- One sheet of the iron core under the magnets of an eight-pole rotor. The core is 200 long, in five packets of 40.
- Shaft: 50.08 across. Each packet is shrunk on as one and passes on a fifth of 148 N m.
- Magnets: eight to a packet at 45° spacing, glued on; inner radius 54.5, 36° wide, 3.5 thick. They must sit at the right angle without a jig.
- Each packet is turned 3° against the last, so a fixture needs something to hold it by.
- 4,000 rpm, up to 140 °C. Low inertia is wanted.
- Quantity: sheets for 15,000 packets a year.

In 0.5 electrical steel the packets take 1.2 million sheets a year. A progressive die is the clear choice, and every feature can then be punched at little extra cost.

The disc is 109 across, to match the magnets' inner radius. Eight ribs stand 1.5 high between the magnet places. They are 8.35 wide in a space of 8.55, so they set each magnet's angle. They stay 2 below the magnets' outer faces, which limits the flux they draw from one magnet to the next.

The 50.00 bore grips the shaft by 0.08. Eight 15 mm holes on a 72 circle cut the inertia and give the fixture its hold. They lie under the magnets' middles, where the flux divides to either side. Between the poles, where it crosses over, the iron keeps its full depth of 29.5.

CAD program (CadQuery, mm):

```python
"""Rotor lamination."""

import math
import cadquery as cq

SHEET_T = 0.5
POLES = 8
CORE_D = 109
CORE_BORE = 50
MAGNET_ARC = 36
CORE_RIB_H = 1.5  # between the magnet rows
CORE_HOLE_D, CORE_HOLE_PCD = 15, 72
CORE_RIB_W = 2 * CORE_D / 2 * math.sin(math.radians(180 / POLES - MAGNET_ARC / 2)) - 0.2

ribs = (
    cq.Workplane("XY")
    .polarArray(CORE_D / 2, 180 / POLES, 360, POLES)
    .rect(2 * CORE_RIB_H, CORE_RIB_W)
    .extrude(SHEET_T)
    .edges("|Z")
    .fillet(0.4)
)

sheet = (
    cq.Workplane("XY")
    .circle(CORE_D / 2)
    .circle(CORE_BORE / 2)
    .polarArray(CORE_HOLE_PCD / 2, 0, 360, POLES)
    .circle(CORE_HOLE_D / 2)
    .extrude(SHEET_T)
    .union(ribs)
)

result = sheet
```
